An orchard sprayer's diaphragm pump and its hydraulic motor must come out downward together, still in line, so that a mechanic can change the diaphragms. This part carries both and closes a window of 360 x 540 mm in the 6 mm steel deck above it. Measured lengthwise from the window's middle, the deck's eight M8 threads lie at -220, -70, +80 and +230, 196 to each side; the pump's four M12 feet lie at -35 and +195, 110 to each side; the motor's bracket, 190 wide, stands across at -134. Together they weigh about 36 kg, see bumps of 2.5 g, and pass up to 240 N·m between them. Spray drips on it, and 25 are needed a year.

Pump and motor have to keep their line when they leave the machine, so one flat plate carries both and takes the torque between them. I cut it by laser from 6 mm S235, which needs no tool at 25 a year.

It measures 424 x 604 mm and laps the window by 32 mm all round. Eight 9 mm holes for M8 bolts run down the two long sides, in the middle of the lap, 16 mm from the edge. With plate and bracket about 51 kg hang on them, so in a 2.5 g bump the load is 51 x 9.81 x 2.5 = 1.25 kN, about 160 N a bolt. Four 13.5 mm holes take the pump's feet with some room to line up its shaft on the bench. The motor's bracket is welded on, so it needs no holes. The corners have a radius of 20 mm.

Four 10 mm holes drain the plate. The window's edge stands 6 mm above it all round, and without them it would hold back about a litre of dripped spray, which would spill on the mechanic who lowers it. They lie in the window's corners, 160 mm to each side of the window's middle and 250 mm lengthwise both ways, so that the spray finds a way out whichever way the machine leans.

The model, in build123d:

```python
"""Pump plate. Its top lies at z = 0; y runs lengthwise, and the window's middle is at y = 1780."""

from build123d import *

CLEAR = {3: 3.2, 6: 6.6, 8: 9, 10: 11, 12: 13.5, 16: 17.5, 20: 20.5}
DECK_T = 6
SPRAY_FEET = [(x, y) for x in (-110, 110) for y in (1745, 1975)]
PLATE_WINDOW = (180, 1510, 2050)
PLATE_LAP = 32
PLATE_BOLTS = [(s * (PLATE_WINDOW[0] + PLATE_LAP / 2), y) for s in (-1, 1) for y in (1560, 1710, 1860, 2010)]
PLATE_DRAINS, DRAIN_D = [(x, y) for x in (-160, 160) for y in (1530, 2030)], 10  # in the window's corners
CUT = Mode.SUBTRACT


def mirrored(points):
    """A symmetric outline from its half at +x."""
    return [*points, *[(-x, *rest) for x, *rest in reversed(points) if x]]


def holes(points, d):
    with Locations(*points):
        Circle(d / 2, mode=CUT)


def outline(points, r=0, mode=Mode.ADD):
    """A polygon in the sketch at hand. A point's third number, or else r, rounds that corner."""
    with BuildSketch() as shape:
        turning = sum(a[0] * b[1] - b[0] * a[1] for a, b in zip(points, [*points[1:], points[0]]))
        Polygon(*[p[:2] for p in (points if turning > 0 else points[::-1])], align=None)
        for p in points:
            if radius := (p[2] if len(p) > 2 else r):
                fillet(shape.vertices().sort_by_distance((p[0], p[1], 0))[0], radius)
    add(shape.sketch, mode=mode)


half, y0, y1 = PLATE_WINDOW
with BuildPart() as plate:
    with BuildSketch():
        outline(mirrored([(half + PLATE_LAP, y0 - PLATE_LAP), (half + PLATE_LAP, y1 + PLATE_LAP)]), 20)
        holes(PLATE_BOLTS, CLEAR[8])
        holes(SPRAY_FEET, CLEAR[12])
        holes(PLATE_DRAINS, DRAIN_D)
    extrude(amount=-DECK_T)

result = plate.part
```
